We need the left half of a housing round a drone's spray module; a right half meets it on the centre plane. It keeps off dirt and knocks and carries no load. Water will get in and must get out.

Datum: where the lance leaves the front; x aft, y outward, z up. Inside, parts fill x 17 to 232, z -44 to 64 and y up to 37, but not every corner of that: they rise above z 44 only from x 79 to 182; they hang below z -22 only ahead of x 168, below z -35 only aft of x 30 and below z -42 only aft of x 39; and only screw heads reach past y 35, aft of x 25 and below z 41. Their lower rear corner is cut off from x 220, z -22 to x 232, z -16. A side plate's outer face is at y 35, with M3 threads at x/z 22/39 and 214/-13.

Through the front pass the 22 mm lance at z 0, two 10 mm hoses at y ±18, z 23, and a 4.5 mm lead at y 0, z -29.3. At the rear, x 245, a hose with a 40 mm hand nut screws on at y 0, z 23.

A bracket from the aircraft comes down outside the plate: y 35 to 38, x 80 to 181, everything above z 50. Its screws must stay reachable with the cover on. Keep it light. 100 a year.

Since it carries nothing, the wall is only 1.5 mm. I print it in PA12 and paint it; a mould wouldn't pay for 100 a year.

The shell is 245 mm long, 114 mm high and reaches 48 mm from the centre, with bevelled edges and a narrower nose. Two bosses stand on the side plate, where M3 screws bear on 3 mm of nylon. The rear seat is sunk 10 mm; the front one is all but flush with the narrow nose, so its screw's head stands out.

Where the bracket comes down, the flank is cut away above z 46, so its screws stay in the open. A 2 mm ledge and end walls reach in toward the plate and close most of the gap that leaves.

The halves stop 0.1 mm short of the centre plane, so they never fight each other. Each carries half of every opening on that plane, and the cover comes off without undoing a hose: 23 mm for the lance, 46 mm for the hand nut, a long hole for the hoses. But the module must be lowered off its bracket first: from x 78 to 183 the roof ends at y 31.7, inboard of the bracket, and would strike it after 3.3 mm. Two 5 mm drains lie in the floor at the joint.

The model, in CadQuery:

```python
"""Left module cover. It is drawn at positive y and mirrored at the end, so on the finished part outward is -y."""

import cadquery as cq

CLEAR = {3: 3.4, 4: 4.5, 5: 5.5}  # clearance holes
WALL = 2
CASE_L, CASE_HALF, CASE_TOP, CASE_BOTTOM, CASE_STEP = 245, 48, 67, -47, ((165, -47), (180, -25))
CASE_WALL = 1.5  # the covers carry no load
CASE_NOSE = ((0, 36), (31, 39), (42, CASE_HALF))  # x, y: the narrow nose, and the step out to the side panel
CHEEK_Y = 35
CHEEK_X = (80, 181)
CHEEK_FOOT = 50
PLATE_T = 3
CASE_SCREWS = ((22, 39), (214, -13))
SADDLE_LOW = -20
VALVE_Z = 23
GLAND_DEPTH = 9
LANCE_D = 22
HOSE_D = 10
HOSE_Y = 18


def between(line, first):
    """The second coordinate of a straight line at a value of its first."""
    (a, b), (c, d) = line
    return b + (first - a) * (d - b) / (c - a)


def prism(plane, points, grow=0.0):
    """A polygon, grown by that much with sharp corners, and extruded far to both sides of the plane."""
    sketch = cq.Workplane(plane).polyline(points).close()
    if grow:
        sketch = sketch.offset2D(grow, "intersection")
    return sketch.extrude(200 if plane == "XZ" else 400, both=True)


def block(x0, x1, y0, y1, z0, z1):
    return cq.Workplane("XY", origin=(x0, y0, z0)).box(x1 - x0, y1 - y0, z1 - z0, centered=False)


def case_skin(inset=0.0):
    h, top, low = CASE_HALF, CASE_TOP, CASE_BOTTOM
    side_view = [(0, -38), (45, low), (CASE_L, low), (CASE_L, 60), (222, top), (52, top), (0, 43)]
    plan = [(0, -32), (14, -h), (222, -h), (CASE_L, -34), (CASE_L, 34), (222, h), (14, h), (0, 32)]
    section = [(8 - h, low), (h - 8, low), (h, low + 10), (h, 38), (33, top), (-33, top), (-h, 38), (-h, low + 10)]
    skin = (
        prism("XZ", side_view, -inset)
        .intersect(prism("XY", plan, -inset))
        .intersect(prism("YZ", section, -inset))
        .edges()
        .fillet(1.5 + WALL - inset)
    )
    (x0, z0), (x1, z1) = CASE_STEP
    step = (
        prism("XZ", [(x0 - 7.5, z0 - 10), (x1, z1), (226, z1), (CASE_L + 19, z1 + 14), (CASE_L + 19, z0 - 10)], inset)
        .edges("|Y")
        .edges(cq.selectors.BoxSelector((x1 - 6, -10, z1 - 5), (232, 10, z1 + 5)))
        .fillet(4)
    )
    nose = prism(
        "XY",
        [*((x, between(line, x)) for line, x in ((CASE_NOSE[:2], -10), (CASE_NOSE[:2], CASE_NOSE[1][0]), (CASE_NOSE[1:], 55))), (-10, 70)],
        inset,
    )
    return skin.cut(step).cut(nose)


LEAD_HOLE = (0, SADDLE_LOW - 0.3 - GLAND_DEPTH)  # y, z where the payload lead enters the housing's nose

plate = CHEEK_Y
inner = case_skin(0.5)
cover = case_skin().cut(case_skin(CASE_WALL))

ledge = block(CHEEK_X[0] - 4, CHEEK_X[1] + 4, plate + 0.3, plate + 20.3, CHEEK_FOOT - 6, CHEEK_FOOT + 24)
cover = cover.union(ledge.intersect(inner))
cover = cover.cut(block(CHEEK_X[0] - 2, CHEEK_X[1] + 2, plate - PLATE_T - 0.3, 60, CHEEK_FOOT - 4, 90))

for x, z in CASE_SCREWS:
    # the normal of XZ is -y, so outward is negative
    boss = cq.Workplane("XZ", origin=(x, plate, z)).circle(5).extrude(-20)
    cover = (
        cover.union(boss.intersect(inner))
        .cut(cq.Workplane("XZ", origin=(x, plate - 1, z)).circle(CLEAR[3] / 2).extrude(-21))
        .cut(cq.Workplane("XZ", origin=(x, plate + 3, z)).circle(6.5 / 2).extrude(-17))
    )

cover = cover.cut(cq.Workplane("XZ", origin=(0, 0.1, 0)).rect(800, 400).extrude(100))

front = cq.Workplane("YZ", origin=(-1, 0, 0))
cover = cover.cut(front.circle((LANCE_D + 1) / 2).extrude(5))
cover = cover.cut(
    cq.Workplane("YZ", origin=(-1, 0, VALVE_Z))
    .rect(2 * HOSE_Y + HOSE_D + 1.4, HOSE_D + 1.4)
    .extrude(5)
    .edges("|X")
    .fillet(5.6)
)
cover = cover.cut(cq.Workplane("YZ", origin=(-1, *LEAD_HOLE)).circle(5 / 2).extrude(5))
cover = cover.cut(cq.Workplane("YZ", origin=(CASE_L - 4, 0, VALVE_Z)).circle(46 / 2).extrude(5))  # room for the supply hose's hand nut
cover = cover.cut(
    cq.Workplane("XY", origin=(0, 0, CASE_BOTTOM - 1)).pushPoints([(50, 0), (155, 0)]).circle(5 / 2).extrude(4)
)  # drains

result = cover.mirror("XZ")
```
